When someone pulls a boat motor's shaft right up, with perhaps 200 N, the steel socket at its foot would strike the lower end of the tube that guides it, so the socket needs a bumper. The socket is 41 mm across and steps down to 38.5 for its top 20 mm; the shaft, 31.75 across, rises from its middle, and the guide's end is a flat ring from 32 to 38.5 mm. The bumper lives under water, must stay on without attention, and is needed 3,000 times a year.

A soft part that holds itself on needs no screws or glue, so this is a ring of TPU, moulded in one shot and pushed over the socket's mouth.

Its bore is 37.7 mm at the open end and 37.3 at the top. On the 38.5 socket it is stretched by 0.8 to 1.2 mm and grips along the full 20 mm, down to the step. The wall is about 2.7 mm.

The top is a 3 mm pad that lies on the socket's rim and takes the blow. It covers the whole contact ring, about 350 mm2, so 200 N presses it with only 0.6 MPa. The hole for the shaft is 32.15 mm, a 0.4 clearance, so the cap slides over the paint without scraping it. The outer edge is bevelled.

CAD program (OpenSCAD, mm):

```openscad
// Socket cap. A bumper over the socket's mouth; it meets the output tube when the shaft is right up.

$fn = 96;

SHAFT_D = 31.75;
SOCKET_D = 41;
SOCKET_STEP = 83;
SOCKET_TOP = 103;
CAP_TOP = 106;

bore = SOCKET_D - 3.3;

// profile: [diameter, height] pairs
module turned_piece(profile) {
    rotate_extrude()
        polygon([for (p = profile) [p[0] / 2, p[1]]]);
}

turned_piece([
    [bore, SOCKET_STEP],
    [bore + 5.4, SOCKET_STEP],
    [bore + 4.8, CAP_TOP - 1],
    [bore + 2.8, CAP_TOP],
    [SHAFT_D + 0.4, CAP_TOP],
    [SHAFT_D + 0.4, SOCKET_TOP],
    [bore - 0.4, SOCKET_TOP]
]);
```
